In a spring-applied holding brake, this is the moving plate: six springs of 32 N, 4.2 mm across, push it 0.15 mm off an electromagnet and on to a friction disc that rubs between 31 and 38.4 mm diameter. The magnet's poles run from 18 to 27 mm and from 38.8 to 51.85 mm. On a 22.5 mm radius stand the springs, every 60 degrees from 45; three 5 mm spacers, at 15, 135 and 255 degrees, which must guide the plate and take its 1.2 N m; and three screw heads at 75, 195 and 315 degrees, 5.5 mm across and 3 mm high on the pole face. A 17 mm shaft turns inside it and a 52 mm bore surrounds it. Yearly need: 30,000.

The plate has to carry flux as well as force, so it is soft low-carbon steel, DC01, and 3.2 mm thick. At the inner pole's edge that gives π x 27 x 3.2 = 271 mm² of section, against 318 mm² of pole face. The screw heads also end below its far face.

It is 51 mm across with an 18 mm bore, so it covers the inner pole and clears both shaft and housing. Three notches 5.2 mm wide run on the spacers with 0.1 mm a side; each spacer takes 1.2 / (3 x 0.0225) = 18 N. Three more, 6.6 mm wide, clear the screw heads. All six open to the rim and end at a 19.2 mm radius or beyond, so the friction band stays whole, and the springs press on solid metal between them.

The outline is stamped. Both faces are then ground, with thickness held to 0.01 mm because it sets the air gap, and the plate is nickel plated.

The model, in build123d:

```python
"""Brake armature."""

from build123d import *

BRAKE_R = 22.5
SPACER_ANGLE = 15
YOKE_SCREW_ANGLE = 75
ARMATURE_D, ARMATURE_BORE, ARMATURE_T, GUIDE_W, HEAD_NOTCH_W = 51, 18, 3.2, 5.2, 6.6


def notched_ring(d, bore, notches):
    """A brake plate, with three notches open to the rim for each (width, first angle)."""
    with BuildSketch() as sketch:
        Circle(d / 2)
        Circle(bore / 2, mode=Mode.SUBTRACT)
        for width, angle in notches:
            with PolarLocations(BRAKE_R + width / 2, 3, angle):
                SlotCenterToCenter(width, width, mode=Mode.SUBTRACT)
    return sketch.sketch


with BuildPart() as armature:
    extrude(notched_ring(ARMATURE_D, ARMATURE_BORE, [(GUIDE_W, SPACER_ANGLE), (HEAD_NOTCH_W, YOKE_SCREW_ANGLE)]), ARMATURE_T)

result = armature.part
```
